This is the lower shell of a handheld gripper's body. It encloses a sliding mechanism, joins the lid to the grip and stops the trigger at rest. x = 0 is the centre line, y = 0 the front, z = 0 the underside.

Lid: underside at z = 20, 174 mm wide to y = 22, tapering to 127 at y = 95. It has M3 threads at (±79, 30), (±69, 59), (±27.5, 90), and a post down to z = 5 that takes a 2.5 mm countersunk screw at (0, 2.5). From y = 59 rearward a broken lip, 2 deep and 3.3 in from the lid's edge, locates it inside the walls. The mechanism needs z = 5 to 20; finger parts leave through the front, out to x = ±82.8 at worst.

Trigger neck: 10 wide, y = 17 to 52 at rest, moving 35 rearward through the floor.

Grip below: 4 mm pegs, 2.4 high, at (±11, 60); M3 threads at (±10, 69) and (±10, 82), screwed from above.

Return springs: 6 mm, at x = ±17.5, z = 11, fed in from the rear and resting on M8 plugs at y = 85.5; 5 N each.

Between lid and grip pass 150 N fore-and-aft. Indoors, stored to 50 °C. We need 300 a year.

A wide, shallow tray with an open front prints well floor down, with walls and slot upright. PETG keeps its shape at 50 °C.

The floor is 5 mm thick and the side and rear walls at least 3 mm. The front window is 166 mm wide, so the finger parts pass. Six 9 mm bosses carry the lid screws; their counterbores end in two stepped layers that bridge without support.

The trigger slot is 11 mm wide, 0.5 mm clear on each side, and runs from y = 17 to 88. Its front end is the rest stop; the rear leaves 1 mm beyond the stroke.

One peg enters a 4.3 mm round hole and the other a slot 5.3 mm long, so the grip is located without the pegs fighting each other. The grip's screw heads sink below the floor, out of the mechanism's way.

Two lugs, 14 mm wide and 9.5 mm deep, thicken the rear wall for M8 inserts. A 6 mm spring passes through their thread.

The model, in FreeCAD:

```python
"""Housing."""

import math
import FreeCAD as App
import Part
from FreeCAD import Vector

GRIP_H = 104
FLOOR_T = 5
WINDOW_H = 15
PUSH, RUN, LEAD = 0.15, 0.5, 0.4  # a side where pieces locate, a side where they pass, lead-in chamfer
HEAD_D = 6.3
COARSE_D = 3.6  # ISO 273 coarse, in the housing, where the screws only clamp and must take up the scatter of two prints
LAYER, OVERHANG = 0.2, 48  # seats lie at whole layers; roofs lean no further from upright
BODY_HALF, REAR_HALF, BODY_L, SHOULDER_Y = 87, 63.5, 95, 22
FRONT_R = 2
SHOULDER_R = 6
REAR_R = 10
WALL, WINDOW_HALF = 3, 83
POST_L = 5
POST_SCREW, POST_SINK_D = (0, POST_L / 2), 7.2  # its countersink breaks out through the front as a low arch
POST_SCREW_D = 2.5
BOSS_D = 9
CASE_SCREWS = [(s * x, y) for x, y in ((79, 30), (69, 59), (27.5, 90)) for s in (1, -1)]
CASE_SEAT = 3
STROKE = 35
OVERTRAVEL = 1  # the trigger slot runs on past the stroke, so that its rear end doesn't stop the pull
SPRING_X = 17.5
SPRING_Z = 115
LUG_Y, LUG_W = 85.5, 14
PIN_THREAD_L = BODY_L - LUG_Y
PIN_INSERT_D = 9
TRIGGER_W = 10
NECK_FRONT, NECK_REAR = 17, 52  # the released blade still reaches the grip, so no finger gets behind it
GRIP_SCREWS = [(s * 10, y) for y in (69, 82) for s in (1, -1)]
GRIP_SEAT = 2.6
PEGS, PEG_D, PEG_H = [(11, 60), (-11, 60)], 4, 2.4
PEG_HOLE_D = PEG_D + 2 * PUSH
PEG_SLOT_L = PEG_HOLE_D + 2 * RUN


def both(half):
    """A symmetric outline from its right half."""
    return [*half, *[(-x, y) for x, y in reversed(half) if x]]


def slab(x0, x1, y0, y1, z0, z1):
    return Part.makeBox(x1 - x0, y1 - y0, z1 - z0, Vector(x0, y0, z0))


def holes(points, d, mouth, end, lead=0):
    """Upright holes from the level of their mouth to that of their end, with a lead-in."""
    tools = []
    axis = Vector(0, 0, 1 if end > mouth else -1)
    for x, y in points:
        base = Vector(x, y, mouth)
        tools.append(Part.makeCylinder(d / 2, abs(end - mouth), base, axis))
        if lead:
            tools.append(Part.makeCone(d / 2 + lead, d / 2, lead, base, axis))
    return tools


def teardrop(d, center):
    """Section of a hole that lies while the piece is printed, with a pointed roof toward +Z."""
    lean = math.radians(OVERHANG)
    x, z = d / 2 * math.cos(lean), d / 2 * math.sin(lean)
    right = center + Vector(x, 0, z)
    tip = center + Vector(0, 0, d / 2 / math.sin(lean))
    left = center + Vector(-x, 0, z)
    bottom = center + Vector(0, 0, -d / 2)
    return Part.Face(Part.Wire([
        Part.LineSegment(right, tip).toShape(),
        Part.LineSegment(tip, left).toShape(),
        Part.Arc(left, bottom, right).toShape(),
    ]))


def slot(length, d, x, y, height):
    """An upright slot along X, from the bed."""
    r, c = d / 2, (length - d) / 2
    a, b = Vector(x - c, y - r, 0), Vector(x + c, y - r, 0)
    e, f = Vector(x + c, y + r, 0), Vector(x - c, y + r, 0)
    outline = Part.Wire([
        Part.LineSegment(a, b).toShape(),
        Part.Arc(b, Vector(x + c + r, y, 0), e).toShape(),
        Part.LineSegment(e, f).toShape(),
        Part.Arc(f, Vector(x - c - r, y, 0), a).toShape(),
    ])
    return Part.Face(outline).extrude(Vector(0, 0, height))


def sunk_from_below(points, seat, top):
    """Counterbored holes on the bed side: a slot and then a square, one layer each, let the seat be bridged without support."""
    tools = holes(points, HEAD_D, 0, seat) + holes(points, COARSE_D, seat, top)
    long, short = (HEAD_D + PUSH) / 2, (COARSE_D + PUSH) / 2
    for x, y in points:
        tools.append(slab(x - long, x + long, y - short, y + short, seat, seat + LAYER))
        tools.append(slab(x - short, x + short, y - short, y + short, seat, seat + 2 * LAYER))
    return tools


def at(edges, z):
    """The edges that lie wholly at one level."""
    return [e for e in edges if abs(e.BoundBox.ZMin - z) < 0.01 and abs(e.BoundBox.ZMax - z) < 0.01]


def body(z, height, inset=0):
    lean = math.atan2(BODY_HALF - REAR_HALF, BODY_L - SHOULDER_Y)
    half = [
        (BODY_HALF - inset, inset),
        (BODY_HALF - inset, SHOULDER_Y - inset * math.tan(lean / 2)),
        (REAR_HALF - inset * math.tan(math.pi / 4 - lean / 2), BODY_L - inset),
    ]
    points = [Vector(x, y, z) for x, y in both(half)]
    solid = Part.Face(Part.makePolygon(points + points[:1])).extrude(Vector(0, 0, height))
    for (_, y), r in zip(half, (FRONT_R, SHOULDER_R - inset, REAR_R - inset)):
        corners = [e for e in solid.Edges if e.BoundBox.ZLength > 1 and abs(e.CenterOfMass.y - y) < 0.01]
        solid = solid.makeFillet(r, corners)
    return solid


height = FLOOR_T + WINDOW_H
housing = body(0, height)
housing = housing.makeChamfer(LEAD, at(housing.Edges, 0))

# The room, open to the front
room = body(FLOOR_T, WINDOW_H, WALL)
room = room.common(slab(-WINDOW_HALF, WINDOW_HALF, -BODY_L, BODY_L, FLOOR_T, height))
room = room.fuse(slab(-WINDOW_HALF, WINDOW_HALF, -SHOULDER_Y / 2, SHOULDER_Y / 2, FLOOR_T, height)).removeSplitter()
for s in (1, -1):
    room = room.cut(slab(s * SPRING_X - LUG_W / 2, s * SPRING_X + LUG_W / 2, LUG_Y, BODY_L, FLOOR_T, height))
for boss in holes(CASE_SCREWS, BOSS_D, FLOOR_T, height):
    room = room.cut(boss)
cuts = [room]

# The lugs take the M8 inserts of the springs' plugs; a spring passes through the thread
for s in (1, -1):
    mouth = Vector(s * SPRING_X, BODY_L, SPRING_Z - GRIP_H)
    cuts.append(teardrop(PIN_INSERT_D, mouth).extrude(Vector(0, -PIN_THREAD_L, 0)))

# A countersunk screw ties the floor to the lid's post, so that the lid stiffens it at the open front
cuts += holes([POST_SCREW], POST_SCREW_D + 2 * PUSH, 0, FLOOR_T, (POST_SINK_D - POST_SCREW_D) / 2 - PUSH)

# The springs return the trigger against the front end of this slot
cuts.append(slab(-TRIGGER_W / 2 - RUN, TRIGGER_W / 2 + RUN, NECK_FRONT, NECK_REAR + STROKE + OVERTRAVEL, 0, FLOOR_T))
cuts += sunk_from_below(CASE_SCREWS, CASE_SEAT, height)
cuts += holes(GRIP_SCREWS, COARSE_D, 0, FLOOR_T)
cuts += holes(GRIP_SCREWS, HEAD_D, FLOOR_T, GRIP_SEAT)

# One peg of the grip locates in a round hole; the other clocks it in a slot that points at the first
cuts += holes(PEGS[:1], PEG_HOLE_D, 0, PEG_H + RUN)
cuts.append(slot(PEG_SLOT_L, PEG_HOLE_D, *PEGS[1], PEG_H + RUN))

for tool in cuts:
    housing = housing.cut(tool)
housing = housing.removeSplitter()

peg_edges = [
    e for e in at(housing.Edges, 0)
    if any(math.hypot(e.CenterOfMass.x - x, e.CenterOfMass.y - y) < PEG_D for x, y in PEGS)
]
housing = housing.makeChamfer(LEAD, peg_edges)

result = housing
Part.show(result)
```
